A tracking camera has its optics on a rigid beam, inside a two-part housing. This is the rear half. Depths are measured back from the plane where the halves meet; x is measured from the middle.

- Front half: its rim is 572 × 88 mm with fully round ends.
- Beam: from 12 to 72 mm deep, 40 mm high, reaching x = ±254 in front and ±182 at the back. Two M5 screws at x = ±101 come through it from behind.
- Top: four hexagon standoffs, 7 mm across flats, on a 50 mm circle from 45°, centred 48 mm deep, with a 4 mm cable in the middle.
- Underside: a hand grip with M4 screws at x = ±88, 26 mm deep. Pull about 30 N.
- The housing must not load the optics.
- Disinfectant, daily.
- 100 a year.

At 100 a year, a shell over half a metre long is best vacuum-formed from ABS, here 3 mm thick after thinning. That asks for one open side, draft and soft edges.

The shell is 80 mm deep. This leaves 5 mm between its back wall and the beam, for a spacer at each M5 screw. Only those two screws hold it, both near the middle, so a pull on the grip doesn't reach the lenses at the ends.

The ends slope in at 48°, close to the beam's own bevel, which saves bulk and makes the deep draw easier. The long sides have 3° of draft, and the back edge is rounded to 20 mm so that the sheet doesn't thin at a corner.

The standoffs pass through 10 mm holes without touching, and the cable through one of 12 mm. The grip's screws have 4.5 mm holes.

Left open, these holes in the top would let disinfectant run in, through gaps of 1 to 1.5 mm round the standoffs and 4 mm round the cable. So a bead of soft, neutral-curing silicone of the alkoxy type, which doesn't corrode metal, not even brass, fills the gap round each standoff. It is laid once they are in and wiped level with the shell, which keeps their ends clean for what they carry. A soft silicone grommet, made for a 12 mm hole in a 3 mm wall, closes the cable's hole; its bore is 3.5 mm, so that it grips the 4 mm cable. Both give way easily and sit in the middle, far from the lenses.

CAD program (build123d, mm):

```python
"""Camera rear shell. z = 0 is the plane where the halves meet, and z runs back.

The holes are first set out from the standoffs' centre, 48 mm behind that plane, with z forward, and then turned into the shell's frame.
"""

import math
from collections import namedtuple
from functools import cache
from build123d import *

PITCH = {2.5: 0.45, 3: 0.5, 4: 0.7, 5: 0.8, 6: 1, 8: 1.25, 10: 1.5, 12: 1.75}
CLEAR = {2.5: 2.9, 3: 3.4, 4: 4.5, 5: 5.5, 6: 6.6, 8: 9, 10: 11, 12: 13.5}
WALL = 3  # vacuum-formed ABS, after thinning
TRIM_PLAY = 0.08
BAR = 572
BAR_H = 88
BAR_SPLIT = 48
BAR_REAR = 80
BAR_TAPER = 48
X, Y, Z = Vector(1, 0, 0), Vector(0, 1, 0), Vector(0, 0, 1)


def sin(degrees):
    return math.sin(math.radians(degrees))


def cos(degrees):
    return math.cos(math.radians(degrees))


def tan(degrees):
    return math.tan(math.radians(degrees))


def frame(origin, x=X, z=Z):
    return Location(Plane(Vector(origin), x_dir=Vector(x), z_dir=Vector(z)))


def spot(place, *point):
    """A point of a frame, in the frame's parent."""
    return (place * Pos(Vector(*point))).position


def heading(place, *way):
    return spot(place, *way) - place.position


def circle_of(d, count, z, start=0):
    return [Vector(d / 2 * cos(start + k * 360 / count), d / 2 * sin(start + k * 360 / count), z) for k in range(count)]


def corners(x, ys, z=0):
    return [Vector(side * x, y, z) for y in ys for side in (-1, 1)]


class Bore(namedtuple("Bore", "at way d depth kind pitch", defaults=("through", None))):
    """A hole from at, along way. kind: through, blind, flat (a counterbore), sunk (countersunk to twice its size), ream, ream blind, tap, tap blind."""

    def within(self, place):
        return self._replace(at=spot(place, self.at), way=heading(place, self.way))

    @property
    def lead(self):
        return self.pitch or PITCH[self.d]

    @property
    def drill(self):
        """Diameter and full depth of the drill that opens it."""
        if self.kind.startswith("tap"):
            return round(self.d - self.lead + 0.001, 2 if self.d < 3.5 else 1), self.depth + (2.5 * self.lead if "blind" in self.kind else 0)
        if self.kind.startswith("ream"):
            return round(self.d - (0.2 if self.d < 13 else 0.5), 1), self.depth + (1 if "blind" in self.kind else 0)
        return self.d, self.depth


def bores(points, way, d, depth, kind="through", pitch=None):
    return [Bore(Vector(p), Vector(way), d, depth, kind, pitch) for p in points]


def within(place, holes):
    return [hole.within(place) for hole in holes]


def drilled(holes):
    """Cuts the holes from the part that is being built."""
    tools = []
    for hole in holes:
        d, depth = hole.drill
        mouth = [(hole.d + 0.01, -0.01), (hole.d / 2, hole.d / 2)] if hole.kind == "sunk" else [(hole.d / 2, -0.01)]
        line = [(0, -0.01), *mouth, (hole.d / 2, hole.depth)]
        if "blind" in hole.kind:
            line += [(d / 2, hole.depth), (d / 2, depth)] * (d < hole.d) + [(0, depth + 0.3 * d)]
        else:
            line += [(0, hole.depth)]
        tools.append(Plane(hole.at, z_dir=hole.way).location * spun(line))
    add(tools, mode=Mode.SUBTRACT)


def broken(profile):
    """A profile (r, z[, chamfer]) with its chamfers drawn out."""
    out = []
    for before, here, after in zip(profile[-1:] + profile, profile, profile[1:] + profile[:1]):
        if len(here) == 2:
            out.append(tuple(here))
            continue
        for other in (before, after):
            step = here[2] / math.dist(here[:2], other[:2])
            out.append((here[0] + (other[0] - here[0]) * step, here[1] + (other[1] - here[1]) * step))
    return out


def half_section(profile):
    return Face(Wire.make_polygon([(r, 0, z) for r, z in broken(profile)]))


def spun(profile):
    return Solid.revolve(half_section(profile), 360, Axis.Z)


def rounded_outline(points):
    """A face through corners (x, y, radius)."""
    with BuildSketch(mode=Mode.PRIVATE) as sketch:
        add(Face(Wire.make_polygon([p[:2] for p in points])))
        for x, y, r in points:
            if r:
                fillet(sketch.vertices().sort_by_distance((x, y, 0))[0], r)
    face = sketch.sketch.face()
    return face if face.normal_at().Z > 0 else -face


def oblong(w, h, r, x=0, y=0):
    return rounded_outline([(x + a * w / 2, y + b * h / 2, r) for a, b in ((-1, -1), (1, -1), (1, 1), (-1, 1))])


def prism(face, z0, z1):
    return Solid.extrude(face.moved(Pos(0, 0, z0)), Vector(0, 0, z1 - z0))


Shell = namedtuple("Shell", "mould outline windows holes groove", defaults=(None, (), (), None))
SKIRTING = 14
GROOVE_DEPTH = 0.5


def formed(shell):
    with BuildPart() as part:
        add(shell.mould(0))
        if shell.groove:
            add(prism(shell.groove, 0, 300) - shell.mould(GROOVE_DEPTH), mode=Mode.SUBTRACT)
        add(shell.mould(WALL), mode=Mode.SUBTRACT)
        add(prism(shell.outline or oblong(1500, 1500, 0), TRIM_PLAY, 400), mode=Mode.INTERSECT)
        if shell.windows:
            add([prism(window, -1, 400) for window in shell.windows], mode=Mode.SUBTRACT)
        if shell.holes:
            drilled(shell.holes)
    return part.part


def lofted(low, high, edge):
    with BuildPart(mode=Mode.PRIVATE) as body:
        loft([low, high], ruled=True)
        fillet(body.faces().sort_by(Axis.Z)[-1].edges(), edge)
    return body.part


MOUNT_PCD = 50
GRIP_SPAN = 176
GRIP_Z = 22
REAR_SCREW_X = 101
BAR_DRAFT = 3


def mount_pillars(y):
    return [Vector(p.X, y, p.Y) for p in circle_of(MOUNT_PCD, 4, 0, 45)]


def bar_outline(shorter=0.0, lower=0.0):
    with BuildSketch() as outline:
        SlotOverall(BAR - 2 * shorter, BAR_H - 2 * lower)
    return outline.face()


CAMERA_REAR_FRAME = frame((0, 0, BAR_SPLIT), -X, -Z)
GRIP_FRAME = frame((0, -BAR_H / 2 + (BAR_SPLIT - GRIP_Z) * tan(BAR_DRAFT), GRIP_Z), X, (0, -cos(BAR_DRAFT), -sin(BAR_DRAFT)))


def camera_rear():
    """At assembly, silicone fills the standoffs' holes of 10, and a grommet the cable's of 12."""
    holes = (bores(mount_pillars(BAR_H / 2), -Y, 10, 12) + bores([(0, BAR_H / 2, 0)], -Y, 12, 10) + bores(corners(REAR_SCREW_X, [0], BAR_SPLIT - BAR_REAR), Z, CLEAR[5], WALL)
             + within(GRIP_FRAME, bores(corners(GRIP_SPAN / 2, [0], 0.5), -Z, CLEAR[4], WALL + 1)))

    def mould(inset):
        low, high = (bar_outline(z * tan(BAR_TAPER) + inset / cos(BAR_TAPER), z * tan(BAR_DRAFT) + inset).moved(Pos(0, 0, z)) for z in (-SKIRTING, BAR_REAR - inset))
        return lofted(low, high, 20 - inset)

    return Shell(mould, None, (), within(CAMERA_REAR_FRAME.inverse(), holes))


@cache
def make_camera_rear():
    return formed(camera_rear())


result = make_camera_rear()
```
